Staff use this tool to draw a hot tray out of a steriliser's rack with one hand and carry it. The tray is 182 mm wide and 390 mm long, with a rim 18 mm high and 1 mm thick, and weighs about 1.5 kg loaded; it lies on two runners that leave 158 mm clear between them, with 20 mm free under the lowest. The tool must hold the tray by its front end without a second hand, and it is washed and may be sterilised at 134 °C. One goes with each machine, 2,000 a year.

Held at its front end, the tray wants to tip forward, since its middle is 195 mm away. The tool must therefore push up under the floor and hold the rim down. I cut it from one piece of 3 mm aluminium and bend a hook out of the middle.

Two prongs, 16 mm wide, reach 100 mm forward. Across them the fork is 146 mm, which passes between the runners with 6 mm to spare on each side. The hook is 60 mm wide and reaches 14 mm over the rim. A flat lip would slip off as easily as it slips on: with nothing behind the rim, a pull on the grip could leave the tray in the rack, and only friction would keep a carried tray from sliding off the prongs. So the lip slopes 30° down toward its end, a drop of 14 × tan 30° = 8 mm, and the tool stands 31 mm high at the hook. The lip's end clears the rim by 1 mm as it goes on. When the prongs take the weight, the tray tips until its rim has risen 7 mm into the hook's bend, and the lip's end then lies 6 mm down behind the rim. While the tray still lies on its runners, dipping the grip does the same.

The grip then slopes about 4° down from the tray, and the tool takes 10 of the 20 mm under the lowest one. The hook reaches 28 mm above the tray's underside, and the trays lie 44 mm apart, which leaves room for that. The tool is delivered lying in the top tray. There the rack leaves 15 mm above the hook, less than the tray's depth of 17 mm, so the tool is laid in before that tray slides into the rack.

The tray pivots on the prong tips, which carry about 32 N. At their root that gives 32 × 103 / 48 = 69 MPa, and a hand at the middle of the grip puts 14.7 × 302 / 54 = 82 MPa there, both well under the yield of 5052-H32. The grip is 36 mm wide with rounded corners and runs 150 mm back, which keeps the hand away from the hot tray.

The part in FreeCAD (millimetres):

```python
"""Tray handle. Its prongs go under a tray, and its hook over the rim."""

import math
import FreeCAD as App
import Part
from FreeCAD import Vector

TRAY = (182, 390, 18)
HANDLE_T, FORK, PRONG, HANDLE_GRIP, HOOK = 3, (146, 100), 16, (36, 150), (60, 9, 14)  # the hook's width, place and reach
LIP_SLOPE = 30  # degrees; the lip's end drops behind the rim when the prongs take the weight
Z = Vector(0, 0, 1)


def outline(*corners):
    """A face through corners (x, y) and rounded corners (x, y, radius)."""
    points = [Vector(c[0], c[1], 0) for c in corners]
    ends, arcs = [], []
    for i, corner in enumerate(corners):
        p = points[i]
        if len(corner) == 2:
            ends.append((p, p))
            arcs.append(None)
            continue
        radius = corner[2]
        a = (points[i - 1] - p).normalize()
        b = (points[(i + 1) % len(points)] - p).normalize()
        half_angle = a.getAngle(b) / 2
        reach = radius / math.tan(half_angle)
        start, end = p + a * reach, p + b * reach
        middle = p + (a + b).normalize() * (radius / math.sin(half_angle) - radius)
        ends.append((start, end))
        arcs.append(Part.Arc(start, middle, end).toShape())
    edges = []
    for i, arc in enumerate(arcs):
        if arc:
            edges.append(arc)
        edges.append(Part.makeLine(ends[i][1], ends[(i + 1) % len(ends)][0]))
    return Part.Face(Part.Wire(edges))


def skins(t, *corners):
    """The two faces of bent sheet that lies left of the corners, as rounded corners."""
    points = [Vector(x, y, 0) for x, y in corners]
    ways = [(b - a).normalize() for a, b in zip(points, points[1:])]
    right, left = [], []
    for p, a, b in zip(points, ways[:1] + ways, ways + ways[-1:]):
        far = p + Z.cross(a + b) * (t / (1 + a.dot(b)))
        turn = a.cross(b).z
        if abs(turn) > 1e-6:
            right.append((p.x, p.y, t + t * (turn > 0)))
            left.append((far.x, far.y, t + t * (turn < 0)))
        else:
            right.append((p.x, p.y))
            left.append((far.x, far.y))
    return right, left


def bent(t, *corners):
    """The section of bent sheet that lies left of the corners."""
    right, left = skins(t, *corners)
    return outline(*right, *left[::-1])


def prism(section, axis, start, end):
    """Extrudes a section along an axis; its x and y are the other two axes, in their order."""
    solid = section.extrude(Vector(0, 0, end - start))
    solid.Placement = {
        "X": App.Placement(Vector(start, 0, 0), App.Rotation(Vector(1, 1, 1), 120)),
        "Z": App.Placement(Vector(0, 0, start), App.Rotation()),
    }[axis]
    return solid


(w, reach), (grip, length), (wide, at, lip), top = FORK, HANDLE_GRIP, HOOK, HANDLE_T + TRAY[2] + 1  # the lip's end clears the rim by 1
drop = lip * math.tan(math.radians(LIP_SLOPE))
half = [(grip / 2, -length, 12), (grip / 2, -45, 20), (w / 2, -22, 10), (w / 2, reach, 6), (w / 2 - PRONG, reach, 6), (w / 2 - PRONG, -3, 5)]
handle = prism(outline(*half, *[(-x, y, r) for x, y, r in half[::-1]]), "Z", 0, HANDLE_T)
hook = prism(bent(HANDLE_T, (-5, 0), (at, 0), (at, top + drop), (at + lip, top)), "X", -wide / 2, wide / 2)

result = handle.fuse(hook).removeSplitter()
Part.show(result)
```
